Two uprights make up the turret of a desktop robot arm. The right one carries the shoulder servo; this is the left one, which closes the turret and steadies the waist servo's mount. Datum: waist axis x = 0, bench z = 0, x forward.

- Stands on a turning ring at z = 27.5, from 19 to 28.5 mm each side.
- Bearing below it up to z = 33; fixed hub, 8 mm to each side, up to z = 34.5.
- Clamp tabs 3 mm thick at x = ±24.5 to ±28.5, undersides at z = 33.
- Mount tabs 4 mm thick at x = 12 to 17 and -13 to -7, undersides at z = 39.5.
- M3 tie bolts at (±17.8, 35.8).
- A lead clip with one M3 screw at (11, 61).
- A key must pass from the left to screws at (30, 45) and (40, 45).
- The shoulder servo's case reaches past this plate in front of the mast, at x = 25 to 45 and z = 49.7 to 90.1, its corners rounded to a radius of 1.5 mm.

The mount's tabs push with up to about 50 N. Dry classroom, 2,000 a year.

No motor hangs on this plate, so 2 mm of 6061-T6 is enough. A 50 N push on a slot end 2 mm thick and 4 mm high is about 6 MPa. It is laser-cut flat, with the bolt holes and the clip's thread made in a jig.

The feet stand on the ring on both sides. Between them the edge clears the bearing by 0.3 mm and arches to z = 35.5, 1 mm over the hub. The clamp slots start at z = 33, so each tab lies on its slot's floor and holds the plate down. All four slots have 0.3 mm of play in height and length.

In front, the top edge drops to z = 42.5 between x = 27.5 and 31.5, and the corner beyond ends at x = 38, which leaves the two servo screws open to a key. From there the plate narrows to a mast 10 mm wide at its top, z = 75, which carries the lead clip. Its sloping front edge clears the shoulder servo's case by 1.3 mm. The clip's M3 thread has four turns, enough for a strain relief. A slot and some small holes are left for accessories.

The model, in FreeCAD:

```python
"""Turret side, drawn flat as seen from the arm's right: x is forward, y is the height above the bench, and the plate's left face lies on z = 0."""

import math

import FreeCAD as App
import Part
from FreeCAD import Vector

SHEET = 2
PLATE = 3
THICK = 4
M3 = 3
M4 = 4
AXLE_HOLE = {M3: 3.2, M4: 4.1}
SPARE_HOLE = 3.2
TAB_PLAY = 0.3
SERVO_EAR_T = 2.5
HORN_FACE = 19.5
B6806 = (30, 33.6, 38.4, 42, 7, 0, 0)
DECK_Z = 20
WAIST_SPACER = 6
RACE_Z = DECK_Z + WAIST_SPACER
RACE_TOP = RACE_Z + B6806[4]
RACE_SEAT_DEPTH = 1.5
RACE_RING_TOP = RACE_Z + RACE_SEAT_DEPTH
HUB_FLOOR = 2.5
HUB_GAP = 0.3
WAIST_PILOT = 2.3
WAIST_HUB_Z = RACE_Z + HUB_GAP - WAIST_PILOT
WAIST_HORN_Z = WAIST_HUB_Z + HUB_FLOOR
WAIST_SERVO_Z = WAIST_HORN_Z + HORN_FACE
MOUNT_Z = WAIST_SERVO_Z - SERVO_EAR_T - THICK
CLAMP_TAB = (24.5, 28.5)
MOUNT_TAB = (12, 17)
MOUNT_REAR_TAB = (-13, -7)
TURRET_FOOT = 31
TIE_BOLTS = [(-17.8, 35.8), (17.8, 35.8)]  # drawn tight after the screws that pull the clamps down
SIDE_HOLES, TURRET_CLIP = {SPARE_HOLE: [(35.5, 40.5)], 2.4: [(9.5, 72), (11.5, 68), (19.5, 51), (21.5, 47)]}, (11, 61)
SIDE_SLOT_AT, SIDE_SLOT, SIDE_NOTCH_AT, SIDE_NOTCH = (-25.5, 42), (7, 3), (20, 59), 5


def outline(corners, radius=1):
    """A polygon with rounded corners."""
    points = [Vector(x, y, 0) for x, y in corners]
    arcs = []
    for i, corner in enumerate(points):
        back = (points[i - 1] - corner).normalize()
        ahead = (points[(i + 1) % len(points)] - corner).normalize()
        half = back.getAngle(ahead) / 2
        setback = radius / math.tan(half)
        middle = (back + ahead).normalize() * (radius / math.sin(half) - radius)
        arcs.append((corner + back * setback, corner + middle, corner + ahead * setback))
    edges = []
    for i, arc in enumerate(arcs):
        edges.append(Part.Arc(*arc).toShape())
        edges.append(Part.LineSegment(arc[2], arcs[(i + 1) % len(arcs)][0]).toShape())
    return Part.Face(Part.Wire(edges))


def both_sides(half):
    """The corners of one half, followed by their mirror image in x = 0."""
    return [*half, *[(-x, y) for x, y in reversed(half)]]


def holes(diameter, places):
    """Cutters for round holes."""
    return [Part.makeCylinder(diameter / 2, SHEET, Vector(x, y, 0)) for x, y in places]


def spare_holes(table):
    """Holes for accessories and cable ties, listed by diameter."""
    return [hole for diameter, places in table.items() for hole in holes(diameter, places)]


def tab_slot(span, z, thickness):
    """The tab lies on the slot's floor."""
    return Part.makeBox(span[1] - span[0] + TAB_PLAY, thickness + TAB_PLAY, SHEET, Vector(span[0] - TAB_PLAY / 2, z, 0))


def round_slot(at, length, width):
    """A slot along x with round ends, centred on a point."""
    x, y = at
    r = width / 2
    end = length / 2
    flat = end - r
    edges = [
        Part.LineSegment(Vector(x - flat, y - r, 0), Vector(x + flat, y - r, 0)).toShape(),
        Part.Arc(Vector(x + flat, y - r, 0), Vector(x + end, y, 0), Vector(x + flat, y + r, 0)).toShape(),
        Part.LineSegment(Vector(x + flat, y + r, 0), Vector(x - flat, y + r, 0)).toShape(),
        Part.Arc(Vector(x - flat, y + r, 0), Vector(x - end, y, 0), Vector(x - flat, y - r, 0)).toShape(),
    ]
    return Part.Face(Part.Wire(edges)).extrude(Vector(0, 0, SHEET))


CLAMP_SLOTS = [CLAMP_TAB, (-CLAMP_TAB[1], -CLAMP_TAB[0])]


def turret_foot(arch):
    """A turret plate stands on the race ring's ears; it clears the bearing, and arches over the hub that far to each side."""
    over = RACE_TOP + HUB_GAP
    return both_sides([(-TURRET_FOOT, RACE_RING_TOP), (-19, RACE_RING_TOP), (-19, over), (-arch, over), (1.5 - arch, 35.5)])


key_notch = [(33.5, 45), (31.5, 42.5), (27.5, 42.5)]  # lets a key reach the shoulder servo's lower screws
side = outline([*turret_foot(11.5), (38, 30.5), (40, 39), (38, 45), *key_notch, (12, 75), (2, 75), (-3, 49), (-32, 49), (-32, 32)])
side = side.extrude(Vector(0, 0, SHEET))

cutters = [tab_slot(span, RACE_TOP, PLATE) for span in CLAMP_SLOTS]
cutters += [tab_slot(span, MOUNT_Z, THICK) for span in (MOUNT_TAB, MOUNT_REAR_TAB)]
cutters += holes(AXLE_HOLE[M3], TIE_BOLTS)
cutters += holes(M3, [TURRET_CLIP])
cutters += holes(SIDE_NOTCH, [SIDE_NOTCH_AT])
cutters.append(round_slot(SIDE_SLOT_AT, *SIDE_SLOT))
cutters += spare_holes(SIDE_HOLES)

result = side.cut(cutters)
Part.show(result)
```
